When winding starts, a fixed ramp pushes this rod forward, and the rod snaps a reel's bail shut. It rides in an arm of the turning rotor. Datum: x rearward from the bail's pivot, z outward from the rotor axis; the rod lies 6.2 mm beside the pivot.
- Bail holder: a groove 4.9 to 8.2 mm from the pivot, z 36 to 38.5. Its ends move the rod's tip between x −2.5 (shut) and 2.5 (open).
- Arm: two pads with grooves 2.3 mm wide, floor at z 33.1, x −3.6 to 6 and 22 to 28.5. Behind them a slot, at its narrowest 2.2 mm wide and from x 30.1 to 37.5, lets the rod through to the ramp and guides it sideways. A cover lies above z 35.8.
- Ramp: 18.4 to 21.7 mm from the rotor axis, top at x 32.7, foot at x 38.1. With the bail shut the rod must pass clear of it.
- Inside the ramp stands a fixed case of 19.3 mm radius.
- Force: 15 N along the rod, with friction.
- Wet; 50,000 a year.

The rod links two places at different heights and only slides, so bent wire does the whole job: 2 mm stainless spring steel with two bends of 2 mm centreline radius.

The outer leg rises to z 38.2 and stands 2.2 mm deep in the holder's groove. The long part runs in the pads at z 34.2. The inner leg, at x 31.3, drops 15 mm to z 19.2. There it overlaps the ramp but stays clear of the case, because it stands 6.2 mm off centre.

With the bail shut the leg's rear side is at x 32.3, 0.4 mm ahead of the ramp's top. Opening the bail moves it back 5 mm into the ramp's path.

The ramp's 15 N on a 15 mm leg make 225 N mm, or 290 MPa in the wire, which is little for spring steel.

CAD program (CadQuery, mm):

```python
"""Trip rod. x and z are the brief's; y = 0 is the rod's own plane, 6.2 mm beside the pivot."""

import cadquery as cq

TRIP_D = 2
TRIP_TIP = -2.5
TRIP_LEG = 31.3
TRIP_Z = 34.2

path = (
    cq.Workplane("XZ")
    .moveTo(TRIP_TIP, 38.2)
    .lineTo(TRIP_TIP, TRIP_Z + TRIP_D)
    .tangentArcPoint((TRIP_TIP + TRIP_D, TRIP_Z), relative=False)
    .lineTo(TRIP_LEG - TRIP_D, TRIP_Z)
    .tangentArcPoint((TRIP_LEG, TRIP_Z - TRIP_D), relative=False)
    .lineTo(TRIP_LEG, 19.2)
    .wire()
)

result = cq.Workplane("XY", origin=(TRIP_TIP, 0, 38.2)).circle(TRIP_D / 2).sweep(path)
```
